A garden fire pit stands on a hexagonal ring made of six of these pieces. The owner can unscrew the ring and replace it when it rusts. Measure from the ground and from the pit's vertical axis.

- The housing's flat lower flange lies 100 mm up and covers 266 to 306 mm from the axis.
- In the middle of each side, 285 mm from the axis, it holds an M6 rivet nut with a flush 13 mm head.
- The M6 screws have 14 mm heads and are driven from below with a screwdriver.
- Both rings are welded, so holes may miss each other by about 1 mm.
- The six pieces carry 270 N together.
- Paving or gravel underneath, often wet. Ground that burns is excluded.
- Yearly need: 120,000.

The piece has to carry a flange from below, leave the screws within reach and spread its load on the ground. A Z section does all three with straight folds, so it comes off a progressive die in 1 mm DC01 and is painted after welding.

The wall stands 267.6 mm from the axis. Its top flange turns 30 mm outward under the housing, which puts the screw 17.4 mm outside the wall and leaves 10 mm beside its head for the driver. The 9 mm hole gives an M6 screw 1.5 mm of play all round, yet the nut's 13 mm head still bears on the flange.

At the bottom a 15 mm lip turns inward as a foot. No pan closes the ring, since the ground cannot burn. An 11 mm lap, bent 60 degrees, goes behind the next panel for spot welds.

CAD program (CadQuery, mm):

```python
"""Base panel."""

import cadquery as cq
from math import radians, sin, tan

SIDES = 6
CORNER = 360 / SIDES
MITRE = tan(radians(CORNER / 2))
SHEET = 1
BASE_AF = 535.2
BASE_H = 100
BASE_LIP, BASE_FLANGE = 15, 30  # inward lip and outward flange of an open frame, for ground that cannot burn
LAP, LAP_INSET = 11, 4  # spot welded behind the next panel
BOLT_R, BOLT_HOLE = 285, 9  # wide, to take up what the two welded rings differ by


def half_web(across_flats, t):
    """From a panel's middle to where its lap starts to bend."""
    return (across_flats / 2 - 2 * t) * MITRE - t / sin(radians(CORNER))


def hexagon_side(across_flats, height, t, foot, head):
    """One side of a hexagon, outer face on y = 0, with a mitred lip inward at the foot,
    a mitred flange outward at the head and a lap at +x."""
    half, reach = half_web(across_flats, t), max(foot, head)
    mitre = [(half + reach * MITRE, -t - reach), (half, -t), (half, 2 * t), (half - reach * MITRE, 2 * t + reach)]
    side = (
        cq.Workplane("YZ")
        .moveTo(foot, 0)
        .lineTo(2 * t, 0)
        .tangentArcPoint((0, 2 * t), relative=False)
        .lineTo(0, height - 2 * t)
        .tangentArcPoint((-t, height - t), relative=False)
        .lineTo(-head, height - t)
        .lineTo(-head, height)
        .lineTo(-t, height)
        .tangentArcPoint((t, height - 2 * t), relative=False)
        .lineTo(t, 2 * t)
        .tangentArcPoint((2 * t, t), relative=False)
        .lineTo(foot, t)
        .close()
        .extrude(across_flats / 2, both=True)
    )
    ends = cq.Workplane("XY").polyline(mitre + [(-x, y) for x, y in mitre[::-1]]).close().extrude(height)
    lap = (
        cq.Workplane("XY", origin=(0, 0, LAP_INSET))
        .lineTo(half, 0)
        .tangentArcPoint((half + 2 * t * sin(radians(CORNER)), t), relative=False)
        .polarLine(LAP, CORNER)
        .polarLine(t, CORNER + 90)
        .polarLine(LAP, CORNER + 180)
        .tangentArcPoint((half, t), relative=False)
        .lineTo(0, t)
        .close()
        .extrude(height - 2 * LAP_INSET)
    )
    return side.intersect(ends).union(lap)


panel = (
    hexagon_side(BASE_AF, BASE_H, SHEET, BASE_LIP, BASE_FLANGE)
    .faces(">Z")
    .workplane(origin=(0, BASE_AF / 2 - BOLT_R, BASE_H))
    .hole(BOLT_HOLE, SHEET)
)

result = panel
```
